- A pair of cams on a knob's shaft lowers a heater from an open setting to suit three kinds of vessel, and must hold each of the four settings by itself. 3,000 a year.
- Datum: the shaft's axis, seen from the knob.
- Below runs a flat, greased steel carrier, sprung upwards. Its face must lie 8, 12, 19 and 27.5 mm under the axis with the knob at 0, 60, 120 and 180 degrees clockwise.
- The carrier's sides stand 29 mm to the left and right of the axis.
- Shaft: 8 mm, with a flat 3 mm from the axis. At 0 degrees the flat faces down, leaning 7 degrees to the left.
- Room along the shaft: 16.2 mm.
- On plates the heater meets resistance from about 26 mm on; the knob should stay light there.
- Worst load on each cam: 125 N and 1.25 N m.
- A 105 °C heater works below.

Each setting gets a flat, not a point on a curve. The flats meet just before the carrier lies square on the next one, so it rises about 0.1 mm over a rounded corner and settles. Its springs then hold the setting without a separate detent.

The last rise, from 19 to 27.5 mm, has an extra corner. It lifts steeply while the heater is still in the air and gently once it presses. At 26 mm the carrier's force acts 7 mm from the axis; if the two flats simply met, it would be 10 mm.

Such an outline costs nothing extra in a mould. Glass-filled PA6 is stiff, stands the warmth and runs well on greased steel. The cam is 8 mm thick and cored, with about 2.5 mm left behind the outermost flat, so that it cools evenly. Its corners stay within 28 mm of the axis, clear of the carrier's sides.

A hub on one side lengthens the D-shaped bore to 16 mm, which halves the pressure on the shaft's flat.

CAD program (build123d, mm):

```python
"""Cam. One flat for each setting; the carrier settles on it just past a high point. The last rise is steep while idle and gentle under load."""

from math import cos, radians, sin
from build123d import *

SCREW_LEAN = 7  # the shaft's flat, which faces down at 0 degrees, leans so far to the left
SHAFT_D = 8
SHAFT_FLAT = 3
CAM_FLATS = [8, 12, 19, 27.5]  # under the axis: open, 0.5 ml tubes, 0.2 ml tubes, plates
KNOB_STEP = 60
CAM_T = 8
CAM_HUB = 8
CAM_BACK = 7
DOWN = (Align.CENTER, Align.CENTER, Align.MAX)

ends = [(high - low * cos(radians(KNOB_STEP))) / sin(radians(KNOB_STEP)) for low, high in zip(CAM_FLATS, CAM_FLATS[1:])]
corners = [(0, -4), (0, ends[0]), (1, ends[1]), (2, 19), (3, -3), (3, CAM_BACK)]
with BuildPart() as cam:
    with BuildSketch():
        outline = [Vector(along, -CAM_FLATS[k]).rotate(Axis.Z, k * KNOB_STEP) for k, along in corners]
        Polygon(*outline, (-CAM_BACK, -3), align=None)
        fillet(vertices(), 2)
    extrude(amount=CAM_T / 2, both=True)
    Cylinder(6.2, CAM_T / 2 + CAM_HUB, align=DOWN)
    with BuildSketch():
        Circle((SHAFT_D + 0.15) / 2)
        split(bisect_by=Plane.XZ.rotated((0, 0, -SCREW_LEAN)).offset(SHAFT_FLAT + 0.08), keep=Keep.BOTTOM)
    extrude(amount=CAM_T + CAM_HUB, both=True, mode=Mode.SUBTRACT)
    with BuildSketch():  # cored to an even wall
        Polygon((-4.5, 6.5), (5, 6.5), (6.6, -1), (4, -5.5), (7.8, -5.5), (15, 7), (5, 24), (2.5, 25), (-3.5, 25), align=None)
        fillet(vertices(), 1)
    extrude(amount=CAM_T / 2, both=True, mode=Mode.SUBTRACT)

result = cam.part
```
